This housing holds the driven end of a linear module's ball screw against 2,150 N of thrust either way. Measure from the base's motor end, centreline and underside. The base's floor is 8 mm high and 72 mm wide, between shoulders 10 mm high. The screw's axis is at 39 mm. Its bearing pair, 28 mm across and 16 mm wide, starts 70 mm in and is held by a plate with four M4 screws on a 31 mm square. A 22 mm lock nut follows at 49 mm, tightened with a socket from the motor end, then a 30 mm coupling from 42 to 7 mm, clamped from above. The motor plate has a 50 mm bore and M4 screws at ±30 mm, 31 mm high. A cover rests at 63 mm, with M4 screws at ±24 mm, 8 mm in, and lips 73.6 mm apart that hang down to 57.5 mm. The carriage, notched 49 mm wide, stops at 54 mm on 10 mm buffers. 400 a year.

Bearing bore and motor spigot must share one axis, so both belong to one block of 6061-T6, milled from four sides, bored and anodised.

The front is a nose 46 mm wide that enters the carriage's notch with 1.5 mm at each side; a full-width block there would cost stroke. The head behind it starts 44 mm from the motor end and carries the buffers.

The bearing seat is 15.4 mm deep, so the 16 mm pair stands 0.6 mm proud and the plate clamps the rings every time. Behind it a 4 mm web takes the thrust: 2,150 / (π x 28 x 4) = 6 MPa in shear.

A chamber 39 mm wide, open at the top and the motor end, admits the socket, the coupling and the key for its clamp screws. The head is 78 mm wide, but 71 mm below 11 mm and above 56 mm, to clear the base's shoulders and the cover's lips. Two dowels and four M4 screws fix it to the floor.

CAD program (CadQuery, mm):

```python
"""Narrow bearing housing."""

import cadquery as cq

FLOOR = 8  # milled floor, on which rails and seats stand
LEDGE = 10  # top of the rails' shoulders
AXIS_H = 39  # screw and motor
ARM_TOP = 56
PAD_H = 63  # where the cover lies on the seats
PLATE_SCREW_X = 30
SHOULDER_Y, NOSE_W = 70, 46
RETAINER_GAP = 0.6  # the retainer stands off the nose, so that it clamps the outer rings of the narrowest pair too; its screws are tightened crosswise to 1 N m
HOUSING_L = SHOULDER_Y - RETAINER_GAP
CHAMBER_L, CHAMBER_W, CHAMBER_LOW, CHAMBER_R = 50, 39, 22, 7.5  # room for the coupling, and for a KM1 socket on the lock nut
SPIGOT_L, SPIGOT_PLAY = 4, 0.04
SHOULDER_D = 23  # behind the fixed bearings' outer rings
RETAINER_PITCH = 31
FOOT_H = 21.5  # under the heads of the seats' screws
SEAT_DOWEL_X = 12
LEAD_IN = 0.5
FIXED_D = 28
BEARING_W = 8
FIXED_SEAT = 2 * BEARING_W - RETAINER_GAP
PILOT_D = 50
W, HEAD_W, TOP_W, HEAD_L = 71, 78, 71, 44
FIX_X, FIX_Y = 29, (18, 28)
HEAD_BUFFER = (32, 46)
COVER_X, COVER_Y = 24, 8
PITCH = {3: 0.5, 4: 0.7, 5: 0.8, 6: 1}  # ISO metric coarse
CLEAR = {3: 3.4, 4: 4.5, 5: 5.5, 6: 6.6}  # ISO 273 medium
COUNTERBORE = {3: 6, 4: 7.5, 5: 9.5, 6: 11}
BOTH = (-1, 1)
SLIP = 0.03


def tap(places, size, depth):
    """Cuts blind threaded holes, with room for the tap below the thread."""
    return places.cboreHole(size - PITCH[size], size, depth, depth + 3 * PITCH[size])


# Seen from above, with y = 0 at the base's motor end
part = (
    cq.Workplane("XY", origin=(0, 0, FLOOR))
    .polyline([
        (NOSE_W / 2, -HOUSING_L),
        (NOSE_W / 2, -HEAD_L),
        (HEAD_W / 2, -HEAD_L),
        (HEAD_W / 2, 0),
        (-HEAD_W / 2, 0),
        (-HEAD_W / 2, -HEAD_L),
        (-NOSE_W / 2, -HEAD_L),
        (-NOSE_W / 2, -HOUSING_L),
    ])
    .close()
    .extrude(PAD_H - FLOOR)
)

# the head overhangs the rails' shoulders
part = part.cut(
    cq.Workplane("XY", origin=(0, 0, LEDGE + 1))
    .pushPoints([(s * HEAD_W / 2, 0) for s in BOTH])
    .rect(HEAD_W - W, 2 * HOUSING_L)
    .extrude(-LEDGE)
)

# room for the cover's lips
part = part.cut(
    cq.Workplane("XY", origin=(0, 0, ARM_TOP))
    .pushPoints([(s * HEAD_W / 2, 0) for s in BOTH])
    .rect(HEAD_W - TOP_W, 2 * HOUSING_L)
    .extrude(PAD_H)
)

# spigot for the motor plate
part = part.union(
    cq.Workplane("XZ", origin=(0, 0, AXIS_H))
    .circle((PILOT_D - SPIGOT_PLAY) / 2)
    .extrude(-SPIGOT_L)
    .faces(">Y")
    .chamfer(LEAD_IN)
)

chamber = (
    cq.Workplane("XY", origin=(0, 0, CHAMBER_LOW))
    .rect(CHAMBER_W, 2 * CHAMBER_L)
    .extrude(PAD_H)
    .edges("|Z")
    .fillet(CHAMBER_R)
)
part = part.cut(chamber)

# H7 for two bearings 7001, back to back
bore = (
    cq.Workplane("XY", origin=(0, 0, AXIS_H))
    .polyline([
        (0, -HOUSING_L),
        (FIXED_D / 2 + LEAD_IN, -HOUSING_L),
        (FIXED_D / 2, -HOUSING_L + LEAD_IN),
        (FIXED_D / 2, -HOUSING_L + FIXED_SEAT),
        (SHOULDER_D / 2, -HOUSING_L + FIXED_SEAT),
        (SHOULDER_D / 2, -HOUSING_L / 2),
        (0, -HOUSING_L / 2),
    ])
    .close()
    .revolve(360, (0, 0, 0), (0, 1, 0))
)
part = part.cut(bore)

# feet
part = (
    part.copyWorkplane(cq.Workplane("XY", origin=(0, 0, PAD_H)))
    .pushPoints([(s * FIX_X, -y) for s in BOTH for y in FIX_Y])
    .cboreHole(CLEAR[4], COUNTERBORE[4], PAD_H - FOOT_H)
)

# dowels, reamed from below
underside = cq.Plane(origin=(0, 0, FLOOR), xDir=(1, 0, 0), normal=(0, 0, -1))
part = (
    part.copyWorkplane(cq.Workplane(underside))
    .pushPoints([(s * SEAT_DOWEL_X, SHOULDER_Y - 12) for s in BOTH])
    .cboreHole(4 - 0.2, 4 + SLIP, 7, 8)
)

# cover
part = tap(
    part.copyWorkplane(cq.Workplane("XY", origin=(0, 0, PAD_H)))
    .pushPoints([(s * COVER_X, -COVER_Y) for s in BOTH]),
    4, 9.5,
)

# retainer
part = tap(
    part.copyWorkplane(cq.Workplane("XZ", origin=(0, -HOUSING_L, AXIS_H)))
    .rarray(RETAINER_PITCH, RETAINER_PITCH, 2, 2),
    4, 9.5,
)

# buffers
part = tap(
    part.copyWorkplane(cq.Workplane("XZ", origin=(0, -HEAD_L, 0)))
    .pushPoints([(s * HEAD_BUFFER[0], HEAD_BUFFER[1]) for s in BOTH]),
    4, 7.5,
)

# motor plate
part = tap(
    part.copyWorkplane(cq.Workplane("ZX"))
    .pushPoints([(AXIS_H - 8, s * PLATE_SCREW_X) for s in BOTH]),
    4, 10,
)

result = part
```
